A 300 mm spool of welding wire turns beside a robot, inside a guard through which the operator should see how much wire is left. This part is the guard's back wall, against a flat steel arm.

Datum is the spool's axis and the arm's face. The spool's spindle has a foot of 40 mm diameter and 3 mm height on that face; a 64 mm shoulder above the foot holds this part down. The spool begins at 12 mm. Two M10 cap screws have their heads on the arm's face at x −67 and x −27, both at y −83. The heads are 16 mm wide and 10 high. The guard's round wall stands on this part, with its outer face at a radius of 166 mm, open over 65° for the wire. Indoor dust, some spatter. 100 a year.

The wall must be clear and must not shatter, so it is tinted polycarbonate, routed from sheet. Acrylic would crack more easily if a spool knocked it. The sheet is 3 mm, as high as the spindle's foot, so the shoulder holds it without crushing it. The spool stays 9 mm away.

The outline is a full disc of 332 mm, flush with the round wall, which is cemented on. I don't cut out the 65° opening here: a whole disc is stiffer and keeps the wire off the arm.

The middle hole is 40.4 mm and centres the disc on the spindle's foot. Two 18 mm holes clear the screw heads by 1 mm all round, so the disc lies flat on the arm. The heads stand 7 mm out of it and stay 2 mm below the spool.

The model, in CadQuery:

```python
"""Shield back."""

import cadquery as cq

SPOOL_PAD_HOLES = [(-32, 283), (8, 283)]
SPOOL_AT = (35, 366)
SHIELD_R = 166
SHIELD_T = 3


def shifted(points, origin):
    return [(x - origin[0], y - origin[1]) for x, y in points]


result = (
    cq.Workplane("XY")
    .circle(SHIELD_R)
    .circle(40.4 / 2)
    .pushPoints(shifted(SPOOL_PAD_HOLES, SPOOL_AT))
    .circle(18 / 2)
    .extrude(SHIELD_T)
)
```
